- Carries a rover's whole arm: the base joint hangs from it and it rests on the deck. One a year.
- Datum: the joint's vertical axis, with z 0 at the deck's top; x lengthwise.
- Below, the joint's 94 mm end face is at z 0, with eight holes for M4 on an 80 mm circle, the first at 22.5°.
- A 45 mm shaft turns through the middle.
- The turntable on that shaft sweeps over the plate at z 9.
- Two support bars lie under a 12 mm deck, with M5 threads at (±45, ±104).
- Load: 132 N·m of tilt in any direction, 200 N·m of twist about the axis, and about 180 N of weight.
- Dust and sand, outdoors.

With the turntable passing at 9 mm, I make the plate 8 mm thick and sink every screw head. That leaves 1 mm of running gap. The centre hole is 47 mm, 1 mm clear of the shaft all round.

The plate measures 120 × 226 mm and surrounds the outer screws. A window of 72 × 51 mm on each side saves about 160 g in all and leaves two 24 mm arms to each support bar.

Forward tilt puts 66 N·m / 90 mm = 733 N on each outer screw, and sideways tilt 66 N·m / 208 mm = 317 N. The worst tilt lies between them, 23° off straight ahead: one screw then takes √(733² + 317²) = 799 N, which bends its arm over 52 mm. On a 24 × 8 mm section that is 162 MPa. The twist pushes the same screw sideways with 405 N and adds 27 MPa, so the arm sees about 190 MPa. 6061 would leave a factor under 1.5 for jolts; 7075-T6 leaves more than 2.5. The plate is milled, then tumbled to take off the sharp edges.

The part in OpenSCAD (millimetres):

```openscad
// Base plate.

$fn = 96;

SPAR_Y = 104;
BASE_T = 8;
BASE_HALF = [60, 113];
BASE_SCREWS = [for (x = [-45, 45], y = [-SPAR_Y, SPAR_Y]) [x, y]];
NOSE_PCD = 80;
LARGE_END_D = 45;  // the end of the joint's shaft
CLEAR = [[4, 4.5], [5, 5.5]];  // ISO 273
SINK = [[4, 8.96], [5, 11.2]];  // ISO 10642
eps = 0.01;

function polar(r, angle) = [r * cos(angle), r * sin(angle)];

function size_of(table, size) = table[search(size, table)[0]][1];

module rounded_rect(size, radius) {
    offset(r = radius)
        offset(delta = -radius)
            square(size, center = true);
}

// Countersunk through holes, open at the top of the plate.
module sunk(places, size) {
    d = size_of(CLEAR, size);
    sink = size_of(SINK, size);
    depth = (sink - d) / 2;
    for (p = places)
        translate([p[0], p[1], 0]) {
            translate([0, 0, -eps])
                cylinder(d = d, h = BASE_T + 2 * eps);
            translate([0, 0, BASE_T - depth])
                cylinder(r1 = d / 2, r2 = sink / 2 + eps, h = depth + eps);
        }
}

nose_holes = [for (k = [0 : 7]) polar(NOSE_PCD / 2, 22.5 + 360 * k / 8)];

difference() {
    linear_extrude(BASE_T)
        difference() {
            rounded_rect(2 * BASE_HALF, 6);
            circle(d = LARGE_END_D + 2);
            for (s = [-1, 1])
                translate([0, s * (52 + 103) / 2])
                    rounded_rect([2 * 36, 103 - 52], 8);
        }
    sunk(nose_holes, 4);
    sunk(BASE_SCREWS, 5);
}
```
